Connect a gearbox shaft to a wheel hub so that only torque passes between them; the wheel has its own bearings. Datum: the seat in the hub's outer face, with depth measured inward along the axle.

The seat is a recess 80 in diameter and 4 deep, with six M5 threads on a 68 circle. The bearings sit on a fixed hollow spindle, bore 27, whose end is 1.25 below the seat. The gearbox shaft stands inside it: 14 in diameter, its end at depth 12.5, with a 5 mm wide parallel key, 20 long with round ends, between depths 15.5 and 35.5. The gearbox face is at depth 47.5.

Peak torque is 26 N m, in both directions. Nothing may stand out beyond the hub's face except screw heads. It must come off from outside. Dry indoor use; two per robot, 400 a year.

The shaft ends deep inside the spindle, so the part is a disc with a long boss. It is turned from C45 bar, reamed to 14 mm, broached for the key, drilled, tapped and blackened.

The boss is 36 mm long and covers the whole key. Its 25 mm diameter leaves 1 mm all round in the fixed spindle and 3.2 mm of steel behind the keyway. At 26 N m the key pushes with 26 / 0.007 = 3,700 N. On 15 mm of straight flank, 2 mm high, that is 124 MPa, which C45 takes.

The disc is 4 mm thick and 79.9 mm in diameter, so it centres in the recess and lies flush. Six screws on a 34 mm radius share 765 N, about 130 N each. With them out, the flange is free to slide along the shaft, but it lies flush, with 0.05 mm round its rim and nothing to grip. So the disc has two M5 threads right through, opposite each other on the 68 mm circle and midway between screw holes. M5 x 12 screws turned in there press on the seat and lift the disc 8 mm, clear of the 4 mm recess.

The part in build123d (millimetres):

```python
"""Drive flange. From its seat in the hub; the boss reaches in through the spindle to the gearbox's shaft."""

import math
from build123d import *

SHAFT_D = 14
KEY_W = 5
HUB_PCD = 68
CAP_D, CAP_T, CAP_BOSS = 80, 4, (25, 36)
CLEAR = {3: 3.4, 4: 4.5, 5: 5.5, 6: 6.6, 8: 9, 10: 11}  # ISO 273, medium


def ring(count, diameter, first=0):
    return [(diameter / 2 * math.cos(a), diameter / 2 * math.sin(a)) for a in (math.radians(first + 360 * k / count) for k in range(count))]


def turned(profile):
    """A body of revolution about z from (radius, z) corners."""
    with BuildPart() as body:
        with BuildSketch(Plane.XZ):
            Polygon(*profile, align=None)
        revolve(axis=Axis.Z)
    return body.part


KEYWAY_TO = SHAFT_D / 2 + 2.3

out, boss, bore, c = CAP_D / 2 - 0.05, CAP_BOSS[0] / 2, SHAFT_D / 2, 0.5
body = turned([(bore + c, -CAP_BOSS[1]), (boss - c, -CAP_BOSS[1]), (boss, c - CAP_BOSS[1]), (boss, 0), (out - c, 0), (out, c), (out, CAP_T - c), (out - c, CAP_T),
               (bore + c, CAP_T), (bore, CAP_T - c), (bore, c - CAP_BOSS[1])])
with BuildPart() as flange:
    add(body)
    Box(KEYWAY_TO, KEY_W, 3 * CAP_BOSS[1], align=(Align.MIN, Align.CENTER, Align.CENTER), mode=Mode.SUBTRACT)
    with Locations(ring(6, HUB_PCD)):
        Hole(CLEAR[5] / 2)
    with Locations(ring(2, HUB_PCD, 30)):  # M5 threads: screws in them press on the seat and lift the disc out
        Hole(5 / 2)

result = flange.part
```
